The harness of a robot rises through the middle of its fixed base and the turret that turns on it. This tube stands still round the harness and keeps the grease of the gear room out.

Datum: the underside of the base's deck, z up. The deck has a 50 mm bore, four M5 threads on a 65 mm circle at 45°, and a 56.5 mm sink, 1.5 deep, with a 52 × 2 O-ring.

Above, a hollow gear shaft with a 54 mm bore spins round the tube. A lip seal for a 50 mm shaft, fixed in the turret, runs on it at about z=124. The turret turns ±170° at up to 145°/s. It is lowered on before the tube comes in from below, so the tube's end enters the lip.

A plastic liner, 45.8 mm outside, comes up from below to z=129. It hangs on two M4 screws on a 68 mm circle, at 0° and 180°. Stay below z=136: from there up, a cable bracket on the turret reaches over the tube's wall. 300 a year.

It is a round piece with a sealing surface, so I turn it from C45 bar and drill the flange in a jig. Turning leaves a fine spiral that can carry grease under the lip, so the lip's track round z=124 is plunge-ground to Ra 0.2 to 0.8 µm. Then I blacken the tube. The lip slides at only 25 mm × 2.5 rad/s = 63 mm/s, so the steel needs no hardening.

The outside is 49.96 mm: it slides into the deck and leaves 2 mm to the spinning shaft. The bore is 46 mm for the liner, with a 2 mm wall. The top stands at z=135, well past the lip.

The end tapers by 1.8 mm a side over 5 mm, so that it opens the lip without cutting it. With a 46 mm bore right through, only 0.2 mm of wall would be left there. So the last 5 mm are bored 44 mm, which also covers the liner's upper edge.

A 78 mm flange, 5 mm thick, closes on the O-ring. It has four clearance holes for the deck's screws and two M4 threads for the liner.

The model, in build123d:

```python
"""Cable tube."""

import math
from collections import namedtuple
from build123d import *

DECK_LOW = 182
TUBE_D, TUBE_BORE, TUBE_FLANGE_D, TUBE_FLANGE_T, TUBE_PCD, TUBE_TOP, TUBE_NOSE, TUBE_NOSE_BORE = 50, 46, 78, 5, 65, 317, 5, 44
LINER_PCD = 68
NEEDLE_SEAT_D = 13.98  # a bearing seat in another part of the robot; this tube has none
PITCH = {3: 0.5, 4: 0.7, 5: 0.8, 6: 1, 8: 1.25, 10: 1.5, 12: 1.75}
EDGE_BREAK, LIP_LEADS = (0.3, 0.3), {25: (1.25, 2.5), 40: (0.7, 1.5), 50: (1.8, 5)}  # depth and length; the lip leads go by shaft diameter, and this tube takes the 50, a taper to DIN 3760
SLIP = 0.04
REAMING = {4: 0.2, 6: 0.2, 8: 0.2, 10: 0.2, NEEDLE_SEAT_D: 0.48, 22: 0.5}  # what the drill leaves in a reamed hole
CUT = Mode.SUBTRACT
WAYS = {"+X": (1, 0, 0), "-X": (-1, 0, 0), "+Y": (0, 1, 0), "-Y": (0, -1, 0), "+Z": (0, 0, 1), "-Z": (0, 0, -1)}
Holes = namedtuple("Holes", "plane spots d depth kind sink", defaults=("drill", None))  # kind: drill, ream, tap, ream through, tap through; sink: counterbore (d, depth)


def facing(way, x=0, y=0, z=0, turn=0):
    """The plane through a point that looks along an axis."""
    return turned_by(Plane((x, y, z), WAYS["+Y" if way[1] == "X" else "+X"], WAYS[way]), turn)


def turned_by(plane, turn=0, x=0, y=0):
    return Plane(plane.location * Pos(x, y) * Rot(0, 0, turn))


def polar(r, angle):
    return r * math.cos(math.radians(angle)), r * math.sin(math.radians(angle))


def ring(d, count, start=None):
    return [polar(d / 2, (180 / count if start is None else start) + 360 * k / count) for k in range(count)]


def corners(points):
    """Each corner (x, y, radius) of an outline as the start, middle and end of its arc; a sharp one as one point."""
    out = []
    for before, here, after in zip(points[-1:] + points[:-1], points, points[1:] + points[:1]):
        p, r = Vector(*here[:2]), here[2] if len(here) > 2 else 0
        u, v = (Vector(*before[:2]) - p).normalized(), (Vector(*after[:2]) - p).normalized()
        half = math.acos(max(-1, min(1, u.dot(v)))) / 2
        out.append((p + u * (r / math.tan(half)), p + (u + v).normalized() * (r / math.sin(half) - r), p + v * (r / math.tan(half))) if r else (p,))
    return out


def sketch(points, plane=Plane.XY):
    arcs, edges = corners(list(points)), []
    for arc, following in zip(arcs, arcs[1:] + arcs[:1]):
        if len(arc) == 3:
            edges.append(Edge.make_three_point_arc(*arc))
        if (following[0] - arc[-1]).length > 1e-6:
            edges.append(Edge.make_line(arc[-1], following[0]))
    return Face(Wire(edges)).moved(plane.location)


def lathe(profile, plane=Plane.XY, mode=Mode.ADD, arc=360):
    """A profile (radius, z, fillet) revolved about the plane's normal."""
    return revolve(sketch(profile, Plane(plane.origin, plane.x_dir, -plane.y_dir)), Axis(plane.origin, plane.z_dir), arc, mode=mode)


def rod(d, z0, z1, plane=Plane.XY, mode=Mode.ADD, spots=((0, 0),)):
    with BuildSketch(plane.offset(min(z0, z1))) as circles:
        with Locations(*spots):
            Circle(d / 2)
    return extrude(circles.sketch, abs(z1 - z0), mode=mode)


def drill(*patterns):
    for h in patterns:
        rod(h.d, -h.depth, 0, h.plane, CUT, h.spots)
        if h.kind == "tap":
            rod(round(h.d - PITCH[h.d] + 0.01, 1), -h.depth - 3 * PITCH[h.d], 0, h.plane, CUT, h.spots)
        if h.kind == "ream":
            rod(h.d - REAMING[h.d], -h.depth - 1, 0, h.plane, CUT, h.spots)
        if h.sink:
            rod(h.sink[0], -h.sink[1], 0, h.plane, CUT, h.spots)


TUBE_SCREWS = Holes(facing("-Z", z=DECK_LOW), ring(TUBE_PCD, 4), 5, 9, "tap")
Turned = namedtuple("Turned", "outside inside leads", defaults=((EDGE_BREAK, EDGE_BREAK),))  # steps (diameter, z from, z to), in rising z; leads: at both ends of the outside
TUBE_LENGTH = TUBE_TOP - DECK_LOW
CABLE_TUBE = Turned([(TUBE_FLANGE_D, -TUBE_FLANGE_T, 0), (TUBE_D - SLIP, 0, TUBE_LENGTH)],
                    [(TUBE_BORE, -TUBE_FLANGE_T, TUBE_LENGTH - TUBE_NOSE), (TUBE_NOSE_BORE, TUBE_LENGTH - TUBE_NOSE, TUBE_LENGTH)], (EDGE_BREAK, LIP_LEADS[TUBE_D]))
TUBE_BOLTS = Holes(facing("-Z", z=-TUBE_FLANGE_T), TUBE_SCREWS.spots, 5.5, TUBE_FLANGE_T)
LINER_SCREWS = Holes(TUBE_BOLTS.plane, ring(LINER_PCD, 2, 0), 4, TUBE_FLANGE_T, "tap through")


def stepped(steps, low=EDGE_BREAK, high=EDGE_BREAK, inside=False):
    """The flank of a turned piece, with a lead-in (depth, length) at each end."""
    points, side = [(d / 2, z) for d, *ends in steps for z in ends], 1 if inside else -1
    (r0, z0), (r1, z1) = points[0], points[-1]
    return [(r0 + side * low[0], z0), (r0, z0 + low[1]), *points[1:-1], (r1, z1 - high[1]), (r1 + side * high[0], z1)]


def blank(shape):
    inside = stepped(shape.inside, inside=True) if shape.inside else [(0, shape.outside[0][1]), (0, shape.outside[-1][2])]
    lathe(stepped(shape.outside, *shape.leads) + inside[::-1])


def turned(shape, *holes):
    with BuildPart() as part:
        blank(shape)
        drill(*holes)
    return part.part


result = turned(CABLE_TUBE, TUBE_BOLTS, LINER_SCREWS)
```
